To scan a slide sideways, the user turns a knob that hangs below the microscope stage. This shaft takes the motion up through a fixed brass post to a small steel pinion.

Heights are from the post's upper end. The post's bore is 4.00 mm and runs from 0 down to -61.5. The pinion, 4 mm long with a 4.00 mm bore, sits on the post and must turn with the shaft; the stage's ceiling is at +5. The knob's aluminium hub has a 4.00 mm bore from -62 to -74 and an M3 set screw at -69. The knob's floor is at -75. The hub comes off for service, and the shaft is fitted from above with its pinion already on.

Normal torque is 20 N mm, and forced against the stop it is 200 N mm. At the highest power the view is only 0.18 mm wide, so wind-up matters. Spilt ethanol may run down it. 4,000 a year.

Spills and a long plain bearing point to ground stainless rod. Type 303 is enough, because the torque is low: 16 x 200 / (π x 3.96³) = 16 MPa when the knob is forced.

Two diameters do all the work. The top 4 mm is 4.02 mm across and holds the pinion by a press fit. The remaining 74 mm is 3.96 mm, which gives 0.04 mm of play in the post and lets the hub slide on and off. The thicker end is at the top, so the shaft drops in from above with its pinion on.

At 78 mm long, it ends level with the pinion above, 1 mm under the ceiling, and level with the hub below, 1 mm short of the knob's floor.

Wind-up is small. Over the 71 mm between set screw and pinion, 20 N mm twists it by 20 x 71 / (77,000 x 24) = 0.0008 rad. At the pinion's 5 mm radius that is 0.004 mm, against a view of 0.18 mm.

CAD program (CadQuery, mm):

```python
"""Cross shaft. Z = 0 is the stage's top face; the post's upper end, from which the brief gives heights, is at Z = -8.5."""

import cadquery as cq

PLAY = 0.04
CHANNEL = (-71.5, -62.7, -8.5)
POST_END = -70
CROSS_SHAFT = [(4 - PLAY, POST_END - 12.5, CHANNEL[2]), (4.02, CHANNEL[2], CHANNEL[2] + 4)]

result = cq.Workplane("XY")
for d, z0, z1 in CROSS_SHAFT:
    result = result.union(cq.Workplane("XY", origin=(0, 0, z0)).circle(d / 2).extrude(z1 - z0))
```
